Each big joint of our robot arm ends in an open mouth that needs a removable cap. You're doing its outer ring, 6,000 a year; a flat metal plate, 93.7 mm across and 1.5 thick, is glued into its middle from outside.

Zero is the floor of a recess in the housing's end, 113.6 mm across. The thin lip round it is 1.6 high and 116 across outside. Inside the floor is the 101 mm mouth. Twelve notches in its edge, 6 mm wide and the first at 5°, reach out to 106.5 mm across. Four M3 threads sit on a 107 mm circle, the first at 45°, for M3 × 8 button screws with locking patches, and heads 5.7 across and 1.65 high.

A foam gasket, 1.5 mm thick, 100 to 113 mm across, lies on the floor and seals to IP54 when squeezed to 1 mm. It may be notched at the screws. People brush against the cap, so no proud heads or sharp rims.

The gasket only seals if its squeeze is right, and that shouldn't depend on how hard someone turns a screw. So the ring stands on four small bosses, 1 mm high, round the screws. They take the clamping, and the foam is always squeezed by a third.

It is moulded in PC-ABS, which suits the volume and the knocks. The outside is a shallow cone that starts flush with the 116 mm housing, with the screw heads sunk into it. The rim stays 0.15 mm above the housing's lip, so the bosses touch first.

A 3 mm skirt, 100 mm across, reaches into the mouth and centres the gasket. The plate lies on a ledge 3 mm wide, flush with the top.

The price is a thick body, up to 4.5 mm above the skirt, which cools slowly and may sink. The screw heads press on plastic, which creeps, so they are just seated, at about 0.15 N m above the drag of their locking patches. That drag can be more than 0.15 N m itself, so it is measured first and added to the driver's setting.

The model, in FreeCAD:

```python
"""Large cap ring. It stands on its four bosses, which set the gasket's squeeze. The screws are only seated, with 0.15 N m above their patches' drag (16 MPa under their heads), and the patches lock them. The brief's zero, the floor of the recess, is at z = 133.9."""

import math

import FreeCAD as App
import Part
from FreeCAD import Vector

CLEARANCE = {2.5: 2.9, 3: 3.4, 4: 4.5, 5: 5.5, 8: 9}
BUTTON_HEAD = {2.5: (4.7, 1.4, 1.5), 3: (5.7, 1.65, 2), 5: (9.5, 2.75, 3)}  # ISO 7380: head, height, key
CAP_SEAT, CAP_LIP, CAP_LEDGE, CAP_DRAFT = 0.6, 1.2, 3, 0.1
CAP_GRIP = 1.5
CAP_SKIRT = 3
CAP_BOSS, CAP_BOSS_PLAY, CAP_CLEAR = 1.6, 0.3, 0.15  # a boss's wall, its room in the gasket, and the rim's over the housing's lip
SHEET = 1.5
GASKET_ROOM = 1
CAP_ANGLE = 45


class JointSize:
    """One size of joint. Its frame: z along the axis toward the cap, from the joint's far end."""

    def __init__(self, d, height, cap_d, cap_edge, cap_height, plate_d, cap_pcd, cap_screw, mouth_d):
        self.d, self.height = d, height
        self.cap_d, self.cap_edge, self.cap_height = cap_d, cap_edge, cap_height
        self.plate_d, self.cap_pcd, self.cap_screw = plate_d, cap_pcd, cap_screw
        self.mouth_d = mouth_d
        self.z_rim = self.height + CAP_CLEAR
        self.z_seat = self.height - CAP_SEAT
        self.z_gasket = self.z_seat - GASKET_ROOM
        self.seat_d = self.d - 2 * CAP_LIP
        self.skirt_d = self.mouth_d - 1
        self.boss = CLEARANCE[self.cap_screw] + 2 * CAP_BOSS


LARGE = JointSize(
    d=116, height=135.5,
    cap_d=116, cap_edge=2, cap_height=4, plate_d=94, cap_pcd=107, cap_screw=3,
    mouth_d=101)  # housing


def half_section(outside, inside=(), rounds=()):
    """The face between two runs of (diameter, z) corners, to revolve about z. rounds: (corner, radius)."""
    corners = [*outside, *reversed(inside)]
    points = [Vector(d / 2, 0, z) for d, z in corners]
    radii = dict(rounds)
    bends = []
    for i, point in enumerate(points):
        radius = radii.get(corners[i])
        if not radius:
            bends.append((point, None, point))
            continue
        back = (points[i - 1] - point).normalize()
        ahead = (points[(i + 1) % len(points)] - point).normalize()
        half = back.getAngle(ahead) / 2
        length = radius / math.tan(half)
        middle = point + (back + ahead).normalize() * (radius / math.sin(half) - radius)
        bends.append((point + back * length, middle, point + ahead * length))
    edges = []
    for (start, middle, end), following in zip(bends, bends[1:] + bends[:1]):
        if middle is not None:
            edges.append(Part.Arc(start, middle, end).toShape())
        edges.append(Part.LineSegment(end, following[0]).toShape())
    return Part.Face(Part.Wire(edges))


def cap_ring_profile(j):
    """The show side from the rim to the ledge under the plate, and the hidden side with the skirt that centres the gasket."""
    top, low, ledge = j.height + j.cap_height, j.z_seat - CAP_SKIRT, j.plate_d - 2 * CAP_LEDGE
    skirt = [(j.skirt_d, j.z_seat), (j.skirt_d, low + 0.9), (j.skirt_d - 0.8, low), (j.skirt_d - 2.6, low), (j.skirt_d - 2.8, j.z_seat)]
    return ([(j.cap_d, j.z_rim), (j.cap_d - CAP_DRAFT, j.height + j.cap_edge), (j.plate_d + 2, top), (j.plate_d + CAP_DRAFT, top), (j.plate_d, top - SHEET), (ledge, top - SHEET)],
            [(j.seat_d - 0.3, j.z_rim), (j.seat_d - 0.5, j.z_seat), *skirt, (j.plate_d - 1, top - 2 * SHEET), (ledge + CAP_DRAFT, top - 2 * SHEET)])


def cap_screw_pin(j):
    """A sunk screw hole, with its draft."""
    seat, head, hole = j.z_seat + CAP_GRIP, BUTTON_HEAD[j.cap_screw][0] + 0.4, CLEARANCE[j.cap_screw]
    low, top = j.z_seat, j.height + j.cap_height
    shank = Part.makeCone(hole / 2, (hole + CAP_DRAFT) / 2, seat - low, Vector(0, 0, low))
    sink = Part.makeCone(head / 2, head / 2 + CAP_DRAFT, top - seat, Vector(0, 0, seat))
    return shank.fuse(sink)


def cap_boss(j):
    """A horseshoe round a screw, down to the tapped face. It is open inward, where the gasket passes"""
    hole = CLEARANCE[j.cap_screw]
    z, screw, radius = j.z_gasket, j.cap_pcd / 2, gasket_d(j) / 2
    inner = (j.cap_pcd - hole) / 2 + CAP_BOSS_PLAY
    outer = math.sqrt(radius**2 - (j.boss / 2)**2)
    left = [Vector(screw, hole / 2, z), Vector(inner, hole / 2, z), Vector(inner, j.boss / 2, z), Vector(outer, j.boss / 2, z)]
    right = [Vector(p.x, -p.y, z) for p in reversed(left)]
    outline = Part.Wire([
        *Part.makePolygon(left).Edges,
        Part.Arc(left[-1], Vector(radius, 0, z), right[0]).toShape(),
        *Part.makePolygon(right).Edges,
        Part.Arc(right[-1], Vector(screw + hole / 2, 0, z), left[0]).toShape(),
    ])
    return Part.Face(outline).extrude(Vector(0, 0, GASKET_ROOM))


def gasket_d(j):
    return j.seat_d - 0.6


L = LARGE
j = L

show, hidden = cap_ring_profile(j)
ring = half_section(show, hidden, [(show[1], 0.6)]).revolve(Vector(0, 0, 0), Vector(0, 0, 1), 360)
boss, pin = cap_boss(j), cap_screw_pin(j).translated(Vector(j.cap_pcd / 2, 0, 0))
angles = [CAP_ANGLE + 90 * i for i in range(4)]
ring = ring.fuse([boss.rotated(Vector(0, 0, 0), Vector(0, 0, 1), angle) for angle in angles]).removeSplitter()
ring = ring.cut([pin.rotated(Vector(0, 0, 0), Vector(0, 0, 1), angle) for angle in angles]).removeSplitter()

result = ring
Part.show(result)
```
